In a robot's wrist, a short shaft runs in two taper roller bearings set back to back. One end screw clamps both inner rings, with this part between them, so its length sets the bearings' preload.
- Shaft: 25.01 mm diameter.
- Gap between the inner rings: 11 mm nominal, measured at each assembly.
- The rings' end faces reach from the shaft out to 29.1 mm diameter.
- The bearings' cages begin at 32.2 mm and turn differently from the rings.
- Clamping force: about 17 kN.
- Runs in grease; 2,000 wrists a year.

Preload depends on microns of length, so the spacer must be stiff, square and easy to make in graded lengths. A plain ring turned from C45 tube does that, once both its end faces are ground parallel within 0.005 mm; turning alone can leave them 0.01 mm or more out. The fitter measures the gap and picks the length that suits, with 11 mm as the middle.

The outside is 30 mm. Inside its chamfers it backs the rings' end faces from 26.1 to 29 mm diameter, 72% of their area, and it stays 1.1 mm inside the cages. The bore is 25.1 mm, so it slides over the shaft freely and cannot tilt enough to matter. That leaves 212 mm² of steel, and 17 kN presses it with 80 MPa, or 135 on the chamfered end faces. Both are well below yield, so it takes no lasting set. The clamp does spring it 4 microns shorter (80 / 210,000 x 11 mm), so the fitter picks it that much longer. Small chamfers keep burrs off the end faces. It needs no hardening, because it turns with both rings and nothing rubs on it.

The part in build123d (millimetres):

```python
"""Cross spacer."""

import math
from collections import namedtuple
from build123d import *

LEAD_IN = 0.5
PITCH = {3: 0.5, 4: 0.7, 5: 0.8, 6: 1, 8: 1.25, 10: 1.5, 12: 1.75}
TAP_DRILL = {3: 2.5, 4: 3.3, 5: 4.2, 6: 5, 8: 6.8, 10: 8.5, 12: 10.2}


def top(z, x=0, y=0):
    """Looks up; sketched in (x, y)."""
    return Plane((x, y, z), (1, 0, 0), (0, 0, 1))


def polar(radius, angle, about=(0, 0)):
    return about[0] + radius * math.cos(math.radians(angle)), about[1] + radius * math.sin(math.radians(angle))


def spans(circles):
    """The straight runs of a belt laid anticlockwise round circles (x, y, r); r < 0 is a hollow."""
    runs = []
    for (x0, y0, r0), (x1, y1, r1) in zip(circles, [*circles[1:], circles[0]]):
        out = math.degrees(math.atan2(y1 - y0, x1 - x0) - math.acos((r0 - r1) / math.hypot(x1 - x0, y1 - y0)))
        runs.append((polar(r0, out, (x0, y0)), polar(r1, out, (x1, y1))))
    return runs


def belt(circles, inset=0):
    """The face inside that belt."""
    runs, edges = spans([(x, y, r - inset) for x, y, r in circles]), []
    for (a, b), (c, _) in zip(runs, [*runs[1:], runs[0]]):
        edges += [Edge.make_line(a, b), Edge.make_tangent_arc(b, Vector(b) - Vector(a), c)]
    return Face(Wire(edges))


def turned(plane, profile):
    """A body of revolution about the plane's normal, from (diameter, height) corners."""
    section = Face(Wire.make_polygon([plane.from_local_coords((0, d / 2, h)) for d, h in profile]))
    return Solid.revolve(section, 360, Axis(plane.origin, plane.z_dir))


def thread_end(cut):
    return cut.start - 1.5 * cut.size if cut.kind == "port" else cut.end


def pilot(cut):
    """Diameter and bottom of the hole that is drilled for a cut."""
    if cut.kind in ("tap", "port"):
        return TAP_DRILL[cut.size], cut.end - 3 * PITCH[cut.size] * (cut.kind == "tap")
    return (cut.size - 0.2, cut.end - 1.5) if cut.kind == "ream" else (cut.size, cut.end)


def cutter(cut):
    """What one cut takes away."""
    if cut.kind in ("face", "pocket", "slot"):
        room = Solid.extrude(top(cut.end) * belt(cut.size), (0, 0, cut.start - cut.end))
        return room.fillet(cut.blend, room.edges().group_by(Axis.Z)[0]) if cut.blend else room
    if cut.kind == "trench":
        return turned(Plane.XY, [*((d, cut.start) for d in cut.size), *((d, cut.end) for d in cut.size[::-1])])
    profile = [(0, cut.start), (cut.size, cut.start), (cut.size, thread_end(cut)), (0, cut.end)]
    if cut.kind == "seat":
        profile[1:2] = [(cut.size + 2 * LEAD_IN, cut.start), (cut.size, cut.start - LEAD_IN)]
    if cut.kind in ("drill", "tap", "port", "ream"):
        d, bottom = pilot(cut)
        profile[3:] = [(d, thread_end(cut)), (d, bottom)] * (cut.kind != "drill") + [(0, bottom - d / 2 * math.tan(math.radians(20)))]
    return turned(Plane.XY, profile)


def machine(sides):
    """Takes a table of cuts out of the part that is being built."""
    for plane, cuts in sides.values():
        add([cutter(cut).move(plane.location * Pos(x, y)) for cut in cuts for x, y in cut.at], mode=Mode.SUBTRACT)


def revolved(profile):
    with BuildPart() as piece:
        with BuildSketch(Plane.YZ):
            with BuildLine():
                Polyline(*[(d / 2, z) for d, z in profile], close=True)
            make_face()
        revolve(axis=Axis.Z)
    return piece.part


Round = namedtuple("Round", "outside inside cones", defaults=((),))  # steps of (diameter, from, to), upward; cones: the edges (diameter, height) that a seal's lip or a cable rides over


def lead_in(d, z, cones):
    """Depth and length of an edge's chamfer; a cone is as DIN 3760 asks, unless it lists its own, for a narrow seal."""
    length = 4 if d <= 70 else 4.5 if d <= 95 else 5.5
    return next((cone[2:] or (length / 2, length) for cone in cones if cone[:2] == (d, z)), (LEAD_IN, LEAD_IN))


def stepped(steps, sign, cones=()):
    """The corners of those steps, with a lead-in on each edge that stands out; sign is 1 outside and -1 in a bore."""
    corners = []
    for k, (d, z0, z1) in enumerate(steps):
        free = [not 0 <= n < len(steps) or sign * (d - steps[n][0]) > 2 * LEAD_IN for n in (k - 1, k + 1)]
        (depth0, length0), (depth1, length1) = (lead_in(d, z, cones) for z in (z0, z1))
        corners += [(d - 2 * sign * depth0, z0), (d, z0 + length0)] if free[0] else [(d, z0)]
        corners += [(d, z1 - length1), (d - 2 * sign * depth1, z1)] if free[1] else [(d, z1)]
    return list(dict.fromkeys(corners))


Taper = namedtuple("Taper", "bore outside width inner outer roller rollers lean")  # widths in all and of each ring; the rollers' diameter, number and angle
CROSS_TAPER = Taper(25, 42, 12, 12, 9, 4, 21, 11)
CROSS_IN, CROSS_OUT = 54, 89  # along the shaft, the two outer ends of its pair of taper bearings
CROSS_GAP = CROSS_OUT - CROSS_IN - 2 * CROSS_TAPER.inner  # the spacer is picked by its length, which sets the preload
CROSS_SPACER = Round([(30, 0, CROSS_GAP)], [(CROSS_TAPER.bore + 0.1, 0, CROSS_GAP)])
shape = CROSS_SPACER
sides = None

outside = stepped(shape.outside, 1, shape.cones)
inside = stepped(shape.inside, -1, shape.cones) or [(0, outside[0][1]), (0, outside[-1][1])]
with BuildPart() as piece:
    add(revolved(outside + inside[::-1]))
    machine(sides or {})

result = piece.part
```
